Two of these parts, one on each side, join the knee and ankle servos of a robot's shin at a right angle. In the plane of the part, with the knee shaft as origin, the knee servo lies along x from −10 to 30 mm and is 20 mm wide. The ankle shaft is at x 27, y 57, and that servo's tail points back to y 27. On one side of the shin both servos show three screw holes, 20 mm from the shaft at ±7.3 and 27.3 mm on the centre line. On the other they show four, at 12.7 and 27.3 mm, ±7.3. Discs 20 mm across turn on both shafts, as close as 0.25 mm to the case. A front shield bolts on at x 33.3, y 0 and 19. Either joint stalls at 1.78 N m. Yearly need is 4,000.

Both servos have their faces in one plane, so the part can stay flat: a laser-cut blank of 1.5 mm aluminium 5052-H32 with no bends.

I cut the hole patterns of both servo faces at both ends. The same blank then fits either side of either leg, and there is one spare instead of two. Cut-outs of 20.6 mm diameter round the shafts clear the discs by 0.3 mm; without them the sheet would foul the discs that run 0.25 mm off the case.

The outline follows the two cases in an L, with a hollow of 11.5 mm radius in the inner corner. The narrowest part between the servos is 20 mm wide and has one shield hole in it. If the two plates share a stall, each bends under 0.89 N m, which is less than 20 MPa even across a row of screw holes, so 1.5 mm is ample. Two 2.2 mm holes take the shield's screws.

The part in FreeCAD (millimetres):

```python
"""Shin plate. Joins the knee and ankle servos at a right angle; it has the holes of both servo faces, so it fits either side."""

import FreeCAD as App
import Part
from FreeCAD import Vector

SHEET = 1.5
M2_CLEAR = 2.2
SERVO_HALF = 10
GRID_AT, GRID = 20, 7.3
HORN_SIDE_HOLES = [(GRID_AT, GRID), (GRID_AT, -GRID), (GRID_AT + GRID, 0)]
IDLER_SIDE_HOLES = [(GRID_AT + i * GRID, j * GRID) for i in (-1, 1) for j in (1, -1)]
CASE_HOLES = HORN_SIDE_HOLES + IDLER_SIDE_HOLES
DISC_ROOM = 10.3
ANKLE_AT = (27, 57)
SHIN_FRONT = ANKLE_AT[0] + SERVO_HALF
SHIN_TIP, SHIN_HOLLOW = 5, 12
ARMOUR_HOLES = [(33.3, 0), (33.3, 19)]


def outline(*corners):
    """A closed outline, SHEET thick; a corner's third number is its radius."""
    points = [Vector(corner[0], corner[1], 0) for corner in corners]
    solid = Part.Face(Part.makePolygon(points + points[:1])).extrude(Vector(0, 0, SHEET))
    for x, y, *radius in corners:
        if radius:
            middle = Vector(x, y, SHEET / 2)
            edges = [e for e in solid.Edges if e.CenterOfMass.distanceToPoint(middle) < 0.001]
            solid = solid.makeFillet(radius[0], edges)
    return solid


def holes(places, d):
    return [Part.makeCylinder(d / 2, SHEET, Vector(x, y, 0)) for x, y in places]


def on_ankle_servo(places):
    return [(ANKLE_AT[0] + y, ANKLE_AT[1] - x) for x, y in places]


rear, low = ANKLE_AT[0] - SERVO_HALF, ANKLE_AT[1] - SHIN_TIP
plate = outline((SHIN_TIP, -SERVO_HALF), (SHIN_FRONT, -SERVO_HALF, 1.5), (SHIN_FRONT, low), (rear, low), (rear, SERVO_HALF, SHIN_HOLLOW - 0.5), (SHIN_TIP, SERVO_HALF))
plate = plate.cut(holes([(0, 0), ANKLE_AT], 2 * DISC_ROOM))
plate = plate.cut(holes(CASE_HOLES + on_ankle_servo(CASE_HOLES) + ARMOUR_HOLES, M2_CLEAR))

result = plate
Part.show(result)
```
